- Datum: the ledge of an earthed Kovar sleeve, z = 0, on which the insulator stands. Positive z is toward the air side.
- Sleeve: socket 6.9 mm across up to its rim at z = 2.3. Below the ledge, a 6.2 mm bore runs 13.2 mm to the vacuum.
- Live Kovar cap: rim at z = 11.3, socket 6.9 mm across and about 2.3 mm deep, ending in a 45° step that narrows to 5.9 mm.
- Both sockets are brazed: gap 0.035 mm a side, plus 0.03 mm a side for coatings. A ring of 0.4 mm filler wire lies at each rim and must run into its socket, not along the insulator.
- A 2.4 mm rod passes along the axis. The hollow under the cap must vent to the vacuum, and the rod must not sway far.
- Job: hold off 5 kV DC in air and in vacuum, gas-tight, through bakes at 450 °C.
- Loads: 44 N in compression or 36 N in tension; 100 N sideways at z = 16.6.
- 1,800 needed each year.

Alumina stays gas-tight and insulating at 450 °C and can be metallised for brazing. It is dry-pressed and fired, but firing shrinkage is too uncertain for a 0.035 mm gap, so the seats are diamond-ground to 6.77 mm.

Each seat is 2.7 mm long: 2.3 mm of socket and 0.4 mm for the filler ring. Beside it the body steps out to 7.3 mm, and that shoulder shuts the ring in. Between the shoulders lie 8.2 mm of glazed surface, or 0.6 kV per mm.

On the vacuum side a 5 mm nose runs 7.5 mm down the sleeve to lengthen the surface path. The 2.8 mm bore leaves 0.2 mm round the rod, enough to vent the cap and little enough to limit sway. A 0.3 mm cone at the top carries the cap's step, and a 0.1 mm chamfer clears the corner of the sleeve's socket.

The side load bends the seat at the sleeve's rim: 100 x 14.3 / 29.6 mm³ = 48 MPa, low for alumina.

CAD program (CadQuery, mm):

```python
"""Insulator. The face that sits on the sleeve's ledge lies at z = 0."""

import cadquery as cq

CAP_T = 0.4
SKIRT_D = 7.7
SOCKET_D = SKIRT_D - 2 * CAP_T  # in cap and sleeve, round the insulator
SOCKET_L = 2.3  # braze lap
INSULATOR_D = 7.3
BARE_L = 8.2  # glazed, from shoulder to shoulder
BRAZE_WIRE_D = 0.4
BRAZE_GAP = 0.035  # a side, between the coated faces
COATS_T = 0.03  # metallising and nickel on the ceramic, nickel in the socket
SEAT_D = SOCKET_D - 2 * (BRAZE_GAP + COATS_T)
SEAT_L = SOCKET_L + BRAZE_WIRE_D
NOSE_D = 5
NOSE_L = 7.5  # creepage on the vacuum side
INSULATOR_BORE_D = 2.8  # limits the rod's sway and vents the cap to the chamber
INSULATOR_CHAMFER = 0.1  # clears the corner radius of the sleeve's socket
CONE_L = 0.3  # carries the cap's step
BODY_L = BARE_L + 2 * SEAT_L + CONE_L

body = (
    cq.Workplane("XY")
    .circle(SEAT_D / 2)
    .extrude(BODY_L)
    .faces(">Z")
    .edges()
    .chamfer(CONE_L)
    .faces("<Z")
    .edges()
    .chamfer(INSULATOR_CHAMFER)
)
bare = cq.Workplane("XY", origin=(0, 0, SEAT_L)).circle(INSULATOR_D / 2).extrude(BARE_L)
nose = (
    cq.Workplane("XY")
    .circle(NOSE_D / 2)
    .extrude(-NOSE_L)
    .faces("<Z")
    .edges()
    .chamfer(INSULATOR_CHAMFER)
)
insulator = (
    body.union(bare)
    .union(nose)
    .faces(">Z")
    .workplane(origin=(0, 0, 0))
    .hole(INSULATOR_BORE_D)
)

result = insulator
```
